- Covers the open back of a headphone earpiece, where half of the sound leaves.
- Must keep fingers and knocks off the felt and the high-voltage unit behind it, and let air through with little resistance: at least a fifth of the opening free.
- Datum: centre of the round seat in the plastic cup.
- Seat: 45 mm across and 1.7 mm deep, with a ledge 1.5 mm wide round a 42 mm opening. Moulded, so allow some play.
- A felt disc fills the opening and touches the inner face.
- It should lie below the cup's back, so that it isn't scratched when the set is put down.
- Seen by the buyer; indoor air and fingers.
- 480 a year.

What counts here is open area in a thin, stiff disc that looks well. Aluminium 5052 sheet, 0.8 mm thick, is light and takes an anodised finish. It is laser cut, so the hole pattern needs no tool.

The disc is 44.6 mm across, which leaves 0.2 mm all round in the moulded seat. Glued on the ledge, it lies 0.9 mm below the cup's back.

The holes are 2 mm, in staggered rows at a pitch of 3.7 mm, which keeps fingers out and leaves webs of 1.7 mm. There are 121 of them, together 380 mm², or about 27% of the 42 mm opening. The pattern stops short of the edge, so a closed rim remains for handling and for the glue.

CAD program (FreeCAD, mm):

```python
"""Grille."""

from math import hypot, sqrt

import FreeCAD as App
import Part
from FreeCAD import Vector

GRILLE_D = 45
GRILLE_T = 0.8
GRILLE_HOLE = 2
GRILLE_PITCH = 3.7
LEDGE_W = 1.5
SEAT_PLAY = 0.2  # all round a cut piece in a moulded seat


def perforation(d, pitch, hole):
    """Staggered rows of holes that lie within a circle d."""
    n = int(d / pitch)
    spots = [((i + j % 2 / 2) * pitch, j * pitch * sqrt(3) / 2) for j in range(-n, n + 1) for i in range(-n, n + 1)]
    return [p for p in spots if hypot(*p) <= (d - hole) / 2]


holes = [
    Part.makeCylinder(GRILLE_HOLE / 2, GRILLE_T, Vector(x, y, 0))
    for x, y in perforation(GRILLE_D - LEDGE_W, GRILLE_PITCH, GRILLE_HOLE)
]
grille = Part.makeCylinder(GRILLE_D / 2 - SEAT_PLAY, GRILLE_T).cut(holes)

result = grille
Part.show(result)
```
